- Side wall for four rice rollers, and bearing for three of them, in a unit that slides out for washing. The fourth is carried by swinging arms outside.
- Datum: upper front shaft, y rearward, z up. Shafts are 12 h9 bar, 11.95 to 12 mm.
- Upper rear shaft (66, 0); lower front (0, -50.25). The lower rear shaft swings about the upper rear at radius 50.25 mm, 97 to 110° below the rearward direction.
- Rests on a shelf at z -76; an M4 thread in it at y -21 takes a thumb screw.
- A fixed groove 18.6 mm wide at y 103 to 118 holds the rear down, its roof at z 34.15.
- Hopper above at z 48.
- Two rice guides need two screws each in the right plate, at (20, 26), (20, 40), (80.6, 29.5) and (91.4, 38.5). The left plate slides onto 4 mm pins at the same places. A light beam crosses at (38, 34) through an 8 mm plug.
- Shaft load up to 700 N; the upper shafts turn at up to 20 rpm, the lower front one at up to 42 rpm. Wet rice, 60 °C washing.
- 1,600 a year.

Shafts must turn wet, without grease, in a part that touches rice. Acetal can be wall and bearing at once, so the plate needs no bushes. It is routed from sheet planed to 18 mm, which fits the groove with 0.6 mm to spare; unplaned sheet can be more than 1 mm over its nominal size, and would jam.

At 700 N the pressure is 700 / (12 x 18) = 3.2 MPa, at 0.013 m/s in the upper holes and 0.026 m/s in the lower front one. Even the full load there gives 3.2 x 0.026 = 0.08 MPa m/s, which is under the 0.1 or so that dry acetal bears, but not by much. The holes are 12.2 mm, 0.2 to 0.25 over the shaft.

The moving shaft gets an arc slot 13 mm wide round the upper rear hole, spanning 16° for a swing of about 13°.

At the front a toe 6 mm thick lies on the shelf with a vertical 4.3 mm hole for the thumb screw. At the rear a heel runs into the groove, its top at z 34 and its corner bevelled to find the way in. The top ends 2 mm under the hopper. The 8 mm window seat is reamed for a press fit. All features but the toe's hole go straight through, so one shape serves left and right.

The part in CadQuery (millimetres):

```python
"""Roller plate.

y and z count from the machine's origin: the upper front shaft, the brief's datum, lies at y 280, z 258.
x runs through the plate's thickness, from 0 to 18.
"""

from math import cos, radians, sin
import cadquery as cq

RICE_X = 92.5  # half the width of the rice: from the machine's middle to the plate's inner face
TROUGH_BOTTOM = 306
CHUTE_SLOPE = 40
MODULE = 1.5
SHAFT_D = 12


def toward(at, length, angle):
    return at[0] + length * cos(radians(angle)), at[1] + length * sin(radians(angle))


def apart(teeth_a, teeth_b):
    return MODULE * (teeth_a + teeth_b) / 2


SWING = 13.5
SWING_RANGE = 7
UPPER_TEETH = 44
LOWER_TEETH = 23
TIER = apart(UPPER_TEETH, LOWER_TEETH)
UPPER_FRONT = (280, 258)
UPPER_REAR = toward(UPPER_FRONT, apart(UPPER_TEETH, UPPER_TEETH), 0)
LOWER_FRONT = toward(UPPER_FRONT, TIER, -90)
CHEEK_T = 18
RICE_GUIDES = [((300, 291), 90), ((366, 292), CHUTE_SLOPE)]
GUIDE_SCREW_STEP = 7
RICE_BEAM = (318, 292)
WINDOW_D = 8  # the rice beam looks through a clear plug in each side plate, flush with both faces
KEEPER_Y, KEEPER_T, KEEPER_Z = 390.5, 15, 292  # the fixed groove's middle and length along y, and the top of the heel that slides into it
SHELF_Y = (252, 400)
SHELF_Z = (162, 182)
SHELF_INSERT = (RICE_X + CHEEK_T / 2, SHELF_Y[0] + 7)
TOE = 6

GUIDE_SCREWS = [toward(at, step, angle) for at, angle in RICE_GUIDES for step in (-GUIDE_SCREW_STEP, GUIDE_SCREW_STEP)]

low, toe, top = SHELF_Z[1], SHELF_Z[1] + TOE, TROUGH_BOTTOM - 2
heel = KEEPER_Y + KEEPER_T / 2 - 1
# corners (y, z) or (y, z, radius)
edge = [(SHELF_Y[0], low), (372, low, 3), (372, 266, 6), (heel, 283, 2), (heel, KEEPER_Z - 1.5), (heel - 3, KEEPER_Z), (380, KEEPER_Z, 3), (380, top, 4), (267, top, 6), (267, toe, 3), (SHELF_Y[0], toe)]

plate = cq.Workplane("YZ").polyline([p[:2] for p in edge]).close().extrude(CHEEK_T)
for y, z, *radius in edge:
    if radius:
        plate = plate.edges(cq.selectors.NearestToPointSelector((CHEEK_T / 2, y, z))).fillet(radius[0])

for d, places in ((SHAFT_D + 0.2, [UPPER_FRONT, UPPER_REAR, LOWER_FRONT]), (WINDOW_D, [RICE_BEAM]), (4.2, GUIDE_SCREWS)):
    holes = cq.Workplane("YZ").pushPoints(places).circle(d / 2).extrude(CHEEK_T)
    plate = plate.cut(holes)

# the slot in which the lower rear shaft swings about the upper one
slot_r = (SHAFT_D + 1) / 2
start = -91 - SWING - SWING_RANGE
end = start + 2 * SWING_RANGE + 2
middle = (start + end) / 2
swing = (
    cq.Workplane("YZ")
    .moveTo(*toward(UPPER_REAR, TIER + slot_r, start))
    .threePointArc(toward(UPPER_REAR, TIER + slot_r, middle), toward(UPPER_REAR, TIER + slot_r, end))
    .threePointArc(toward(toward(UPPER_REAR, TIER, end), slot_r, end + 90), toward(UPPER_REAR, TIER - slot_r, end))
    .threePointArc(toward(UPPER_REAR, TIER - slot_r, middle), toward(UPPER_REAR, TIER - slot_r, start))
    .threePointArc(toward(toward(UPPER_REAR, TIER, start), slot_r, start - 90), toward(UPPER_REAR, TIER + slot_r, start))
    .close()
    .extrude(CHEEK_T)
)
shelf_hole = cq.Workplane("XY", origin=(CHEEK_T / 2, SHELF_INSERT[1], low)).circle(4.3 / 2).extrude(TOE)

result = plate.cut(swing).cut(shelf_hole)
```
